Design the rear housing of a delivery robot's display head. Datum: the centre of the head's front face; x across, y up the face, depth backward.

The front frame is 304 x 206 mm with 46 mm corners and meets the housing 6 mm deep. Its four screw posts end 20 mm deep at x ±128, y ±70. A 3 mm steel bracket carries the head: its face lies 48 mm deep, reaches up to y = 4, and has 4.5 mm holes at x ±82, y -24 and -4, and a cable way 24 mm wide at y -14.

Inside go a 120 x 62 mm computer board (holes x ±55, y 10 and 62, seat 36 mm deep) and a camera (holes x ±44, y -76, seat 22 mm deep) that looks out through the lower edge, 15 mm deep, behind a 70 x 12 x 1 mm window. A 12 mm push switch sits in one flank at y 27, 17 mm deep.

People may push the top edge with 100 N. Splashes occur. 2,000 a year.

The housing is a painted ABS moulding with 3 mm walls, 42 mm deep. Its flanks close in toward the back with 16 mm rounds, which makes the head look thin and lets the mould open straight.

The push decides the mounting. 100 N at the top edge acts 99 mm above the bracket's upper end, 9.9 N m, and pulls the lower two screws with about 163 N each. They are 4.2 mm tapping screws in solid posts, cored 11.5 mm deep from outside. Four ribs, 2 mm thick, run up the inside of the back over its whole height and carry the push down to these posts.

The front frame is screwed on from behind through four wells, so that its face stays free of screws. Their floors lie 20 mm deep, where the frame's posts end. The housing's rim butts flat against the frame, without a lip, and through a dry joint splashes on the top edge would creep to the computer board. So a continuous bead of neutral-cure silicone, 2 mm wide, goes on the 3 mm rim just before the frame is screwed on, and what squeezes out is wiped off while it's wet. Neutral cure gives off no acid that would corrode the board. The bead also glues the frame on: whoever opens the head for repair takes out the four screws, cuts the bead with a thin blade, and lays a fresh one on cleaned rims.

Small bosses carry board and camera. The camera's slot, 62 x 7 mm, has a rebate for the glued window; a side core forms both. The 24 mm cable hole faces the bracket, hidden from view, and the switch's hole is drilled.

The model, in CadQuery:

```python
"""Head back. The origin is the centre of the head's front face; z points out of that face, so depths are negative."""

from math import radians, sqrt, tan
import cadquery as cq

SIDES = (-1, 1)
WALL = 3
CLEAR = {3: 3.4, 4: 4.5, 5: 5.5, 6: 6.6, 8: 9, 10: 10.5}
BIG_BOSS, SMALL_BOSS = (7.6, 3.3), (5.8, 2.3)  # outside and pilot, for 4.2 and 2.9 tapping screws
WELL_D = 9.5  # takes heads up to 8 across
HEAD = dict(half=152, widest=0, length=103, bows=(1500, 1200, 1500), corners=(46, 46))
HEAD_BACK = ((-48, 36), (-47, 29), (-28, 4), (-6, 0))  # the last row is the rim, sealed to the front frame with a bead of neutral-cure silicone
SIDE_BUTTON_Y, SIDE_BUTTON_Z = 27, -17
HEAD_RIBS = (68, 82)
HEAD_BOLTS = [(x * HEAD_RIBS[1], y) for x in SIDES for y in (-24, -4)]
BEZEL_BOLTS, BEZEL_BOSS_Z = [(x * 128, y * 70) for x in SIDES for y in SIDES], -20
HEAD_WAY_Y, HEAD_WAY_D = -14, 24
DISPLAY_BOARD_Y, DISPLAY_BOARD_Z, DISPLAY_BOLTS = 36, -36, [(x * 55, y * 26) for x in SIDES for y in SIDES]
CHIN_Y = -76
CHIN_Z = -22
CHIN_EAR_X = 44
CHIN_LENS_Z = -15
CHIN_WINDOW, CHIN_WAY = (70, 12, 1), (62, 7)
UP = (0, 0, 1)
DOWN = (0, 0, -1)


def slope(angle):
    return tan(radians(angle))


def outline(inset, z):
    """Four bowed sides and four round corners, all tangent."""
    side_r = HEAD["bows"][1]
    side = cq.Vector(HEAD["half"] - side_r, HEAD["widest"])
    runs = []
    for way, bow, r in zip(SIDES, HEAD["bows"][::2], HEAD["corners"]):
        end = cq.Vector(0, way * (HEAD["length"] - bow))
        span, u = (end - side).Length, (end - side).normalized()
        a = ((side_r - r) ** 2 - (bow - r) ** 2 + span ** 2) / (2 * span)
        centre = side + u * a + cq.Vector(-u.y, u.x) * (way * sqrt((side_r - r) ** 2 - a * a))
        to_end, to_side = (centre - end).normalized(), (centre - side).normalized()
        runs.append([cq.Vector(0, way * (HEAD["length"] - inset)), *(centre + d.normalized() * (r - inset) for d in (to_end, to_end + to_side, to_side))])
    right = [*runs[0][1:], cq.Vector(HEAD["half"] - inset, HEAD["widest"]), *runs[1][:0:-1]]
    ring = [*right, runs[1][0], *(cq.Vector(-p.x, p.y) for p in right[::-1]), runs[0][0], right[0]]
    ring = [cq.Vector(p.x, p.y, z) for p in ring]
    return cq.Wire.assembleEdges([cq.Edge.makeThreePointArc(*ring[k:k + 3]) for k in range(0, 16, 2)])


def inset_at(rows, z):
    (z0, a), (z1, b) = rows[:2]
    return a + (b - a) * (z - z0) / (z1 - z0)


def cone(at, way, d, length, draft):
    """A pin of diameter d at its start that narrows by the draft along the way."""
    return cq.Solid.makeCone(d / 2, d / 2 - length * slope(draft), length, cq.Vector(at), cq.Vector(way))


def oval(plane, offset, length, height, depth, draft):
    """A round-ended slot that narrows by the draft along the plane's normal."""
    less = 2 * depth * slope(draft)
    return (
        cq.Workplane(plane)
        .workplane(offset=offset)
        .slot2D(length, height)
        .workplane(offset=depth)
        .slot2D(length - less, height - less)
        .loft(ruled=True)
    )


def well(at, way, depth, wall=0, floor=0):
    """A screw well from its floor outward; with a wall, the tube round it."""
    return cone(cq.Vector(at) - cq.Vector(way) * floor, way, WELL_D + 2 * wall, depth + floor, -1)


def head_body(wall=0):
    (z0, a), (z1, b), (z2, c), (z3, d) = HEAD_BACK
    rows = [(z0 + wall, a + wall * 0.1), (z1 + wall * 0.95, b + wall * 0.4), (z2 + wall * 0.4, c + wall * 0.95), (z3 + bool(wall), d + wall)]
    body = cq.Workplane(obj=cq.Solid.makeLoft([outline(inset, z) for z, inset in rows], True))
    for z, _ in rows[1:3]:
        body = body.edges(cq.selectors.BoxSelector((-200, -200, z - 0.1), (200, 200, z + 0.1))).fillet(16 - wall)
    return body


def head_skin():
    skin = head_body()
    for x, y in BEZEL_BOLTS:
        skin = skin.cut(well((x, y, BEZEL_BOSS_Z - WALL), DOWN, 30))
    for x, y in HEAD_BOLTS:
        skin = skin.cut(cone((x, y, HEAD_BACK[0][0]), UP, BIG_BOSS[1], 11.5, 0.6))
    return skin


def reach(body, at, way):
    """How far a face of the body lies from a point along a way."""
    start = cq.Vector(at)
    line = cq.Edge.makeLine(start, start + cq.Vector(way) * 100)
    return sum(e.Length() for e in line.intersect(body.val()).Edges())


def side_button_plane():
    """On the head's flank, facing out."""
    (z2, c), (z3, d) = HEAD_BACK[2:]
    side_r = HEAD["bows"][1]
    r = side_r - inset_at(HEAD_BACK[2:], SIDE_BUTTON_Z)
    across, along = -sqrt(r ** 2 - (SIDE_BUTTON_Y - HEAD["widest"]) ** 2), SIDE_BUTTON_Y - HEAD["widest"]
    point = (side_r - HEAD["half"] + across, SIDE_BUTTON_Y, SIDE_BUTTON_Z)
    return cq.Plane(origin=point, normal=(across / r, along / r, (d - c) / (z3 - z2)))


CHIN_PLANE = cq.Plane(
    origin=(0, inset_at(HEAD_BACK[2:], CHIN_LENS_Z) - HEAD["length"], CHIN_LENS_Z),
    xDir=(1, 0, 0),
    normal=(0, HEAD_BACK[2][0] - HEAD_BACK[3][0], -HEAD_BACK[2][1]),
)  # on the head's lower edge
CHIN_SEAT = -CHIN_WINDOW[2] - 0.3


def chin_opening(depth=3):
    """The chin camera's opening and the rebate for its window, as the side core forms them."""
    length, high, _ = CHIN_WINDOW
    way = oval(CHIN_PLANE, -WALL - 0.6, *CHIN_WAY, WALL, -12)
    return way.union(oval(CHIN_PLANE, CHIN_SEAT, length + 0.3, high + 0.3, depth, -12))


def head_moulding():
    room, back = head_body(WALL), HEAD_BACK[0][0]

    # carry a hand's push to the bracket
    ribs = (
        cq.Workplane("XY", origin=(0, 0, back + WALL - 1))
        .pushPoints([(x * a, 0) for x in SIDES for a in HEAD_RIBS])
        .rect(2, 190)
        .extrude(12, taper=1)
    )
    cavity = room.cut(ribs)
    for x, y in BEZEL_BOLTS:
        cavity = cavity.cut(well((x, y, BEZEL_BOSS_Z - WALL), DOWN, 30, 2, WALL))
    for x, y in HEAD_BOLTS:
        cavity = cavity.cut(cone((x, y, back), UP, BIG_BOSS[0] + 0.6, 13.5, 1))

    part = head_skin().cut(cavity)
    part = part.cut(
        cq.Workplane("XY", origin=(0, 0, BEZEL_BOSS_Z))
        .pushPoints(BEZEL_BOLTS)
        .circle(CLEAR[4] / 2)
        .extrude(4, both=True)
    )

    # Screw bosses from their tips to the wall, each cored down to the wall's level.
    tips = [(x, y + DISPLAY_BOARD_Y, DISPLAY_BOARD_Z) for x, y in DISPLAY_BOLTS]
    tips += [(x * CHIN_EAR_X, CHIN_Y, CHIN_Z) for x in SIDES]
    for tip in tips:
        length = reach(room, tip, DOWN)
        part = part.union(cone(tip, DOWN, SMALL_BOSS[0], length + 1.6, -0.7))
        part = part.cut(cone(tip, DOWN, SMALL_BOSS[1], length + 0.3, 0.6))

    part = part.cut(cq.Workplane("XY", origin=(0, HEAD_WAY_Y, back)).circle(HEAD_WAY_D / 2).extrude(5, both=True))
    return part.cut(chin_opening())


def make_head_back():
    return head_moulding().cut(cq.Workplane(side_button_plane()).circle(12 / 2).extrude(5, both=True))


result = make_head_back()
```
